- This piece carries the free end of a robot head's tilt axis; a servo drives the other end.
- All sizes are from the tilt axis.
- It stands on a clear acrylic base plate, 3 mm thick, whose top face is 28 mm below the axis. The base's underside lies on a servo disc and must stay flush.
- An M3 screw on the axis carries the head's 3 x 10 x 4 mm bearing on the outer side. Its nut sits inside.
- A connector strip on the head swings to 12.9 mm ahead of the axis, 27 mm below it, when the head looks down 20°.
- Load: a visitor's push of 5 N along the axis; the head itself weighs about 50 g.
- Indoor use, with the mechanism in view. One needed a year.

A push of 5 N at the axis bends the piece at its foot, 28 mm lower: 140 N mm. In 3 mm acrylic, 24 mm wide, that is 140 / (24 x 3² / 6) = 3.9 MPa. A 2 mm sheet would see 8.8 MPa, more than I like in a brittle plastic that gets knocked.

The width of 24 mm puts the front edge 12 mm ahead of the axis, 0.9 mm clear of the strip. The top ends 13 mm above the axis with 11 mm corner radii, which leaves ample material round the 3.2 mm screw hole.

At the foot, two shoulders stand on the base, and a tab 10 mm wide and 3 mm long goes through it and ends flush underneath. The laser cuts the whole outline and the hole in one go, and the foot is cemented.

CAD program (build123d, mm):

```python
"""Pivot upright."""

from build123d import *

SHEET = 3
CLEAR = {2: 2.2, 2.5: 2.7, 3: 3.2, 4: 4.5}  # clearance holes
BOSS = 13  # height of the top edge above the tilt axis
NECK_DEEP = 24
NECK_TAB = 10
TILT_Z = 31


def outline(*corners):
    """A closed outline through corners (x, y) or (x, y, radius)."""
    with BuildSketch(mode=Mode.PRIVATE) as shape:
        Polygon(*[c[:2] for c in corners], align=None)
        for x, y, radius in (c for c in corners if len(c) == 3):
            fillet(shape.vertices().sort_by_distance((x, y, 0))[0], radius)
    return shape.sketch


def holes(d, points):
    with Locations(*points):
        Circle(d / 2, mode=Mode.SUBTRACT)


def patch(x0, x1, y0, y1, mode=Mode.ADD):
    with Locations(((x0 + x1) / 2, (y0 + y1) / 2)):
        Rectangle(abs(x1 - x0), abs(y1 - y0), mode=mode)


def upright_blank():
    """From the tilt axis."""
    half, foot = NECK_DEEP / 2, SHEET - TILT_Z
    add(outline((-half, foot), (half, foot), (half, BOSS, half - 1), (-half, BOSS, half - 1)))
    patch(-NECK_TAB / 2, NECK_TAB / 2, -TILT_Z, foot)


with BuildPart() as upright:
    with BuildSketch():
        upright_blank()
        holes(CLEAR[3], [(0, 0)])
    extrude(amount=SHEET / 2, both=True)

result = upright.part
```
